- Holds a bag of drying agent in the nitrogen of a switchgear tank, on the inside of a stainless lid.
- The bag is 290 mm long, 70 high and 31 thick, and weighs 450 g. It is put in from above while the lid is off, and must reach the gas freely.
- The upright lid closes an opening 570 mm wide. The part goes in through this opening as the lid is fitted, so it has to stay above the opening's lower edge.
- Live metal begins 163 mm in front of the lid's inner face. Earthed parts keep 125 mm away from it, which leaves 38 mm of depth.
- Dry nitrogen at 0.2 bar over the air; the tank is evacuated before filling.
- Three in each switchgear, 600 a year.

A small open-topped box does this, with the lid as its back. It is cut by laser from 1.5 mm stainless 304 and folded on three sides; the flanges' free edges are welded to the lid. Being of the lid's own steel, it is pickled together with it and needs no coating.

The pocket is 300 mm wide, 80 high and 34 deep. Inside, that leaves the bag 7 mm of play in length and 1.5 mm in thickness. The bag ends 8.5 mm below the rim and stays in while the lid is upright. Nothing holds it if the lid is turned over, so it is put in only once the lid hangs upright, ready to be fitted. The depth stays within the 38 mm that the live parts allow.

Gas comes in through the open top and through eleven slots in the face, 8 x 50 mm each, about 43 cm² together. The slots are upright and 24 mm apart, so strips of 16 mm remain to hold the bag back.

CAD program (CadQuery, mm):

```python
"""Desiccant pocket."""

import cadquery as cq

COVER_SHEET = 1.5
POCKET = (300, 80, 34)


def flange(plane, origin, length, height, t):
    """A flange bent up from a sheet that lies on z = 0, with the inside radius t. Its outside face passes through the origin."""
    bend = 2 * t
    return (
        cq.Workplane(plane, origin=origin)
        .moveTo(bend + 1, 0)
        .lineTo(bend + 1, t)
        .lineTo(bend, t)
        .tangentArcPoint((t, bend), relative=False)
        .lineTo(t, height)
        .lineTo(0, height)
        .lineTo(0, bend)
        .tangentArcPoint((bend, 0), relative=False)
        .close()
        .extrude(length)
    )


def make_desiccant_pocket():
    """Welded inside a lid, open at the top; its slotted face is z = 0. y points up, and the lid's inner face is z = 34."""
    (w, h, deep), edge = POCKET, 2 * COVER_SHEET
    floor = cq.Workplane("XY", origin=(0, edge, 0)).box(
        w - 2 * edge, h - edge, COVER_SHEET, centered=(True, False, False)
    )
    front = flange("YZ", (edge - w / 2, 0, 0), w - 2 * edge, deep, COVER_SHEET)
    left = flange("XZ", (-w / 2, h, 0), h - edge, deep, COVER_SHEET)
    right = left.mirror("YZ")
    slots = (
        cq.Workplane("XY", origin=(0, h / 2, 0))
        .rarray(24, 1, 11, 1)
        .rect(8, h - 30)
        .extrude(COVER_SHEET)
        .edges("|Z")
        .fillet(3)
    )
    return floor.union(front).union(left).union(right).cut(slots)


result = make_desiccant_pocket()
```
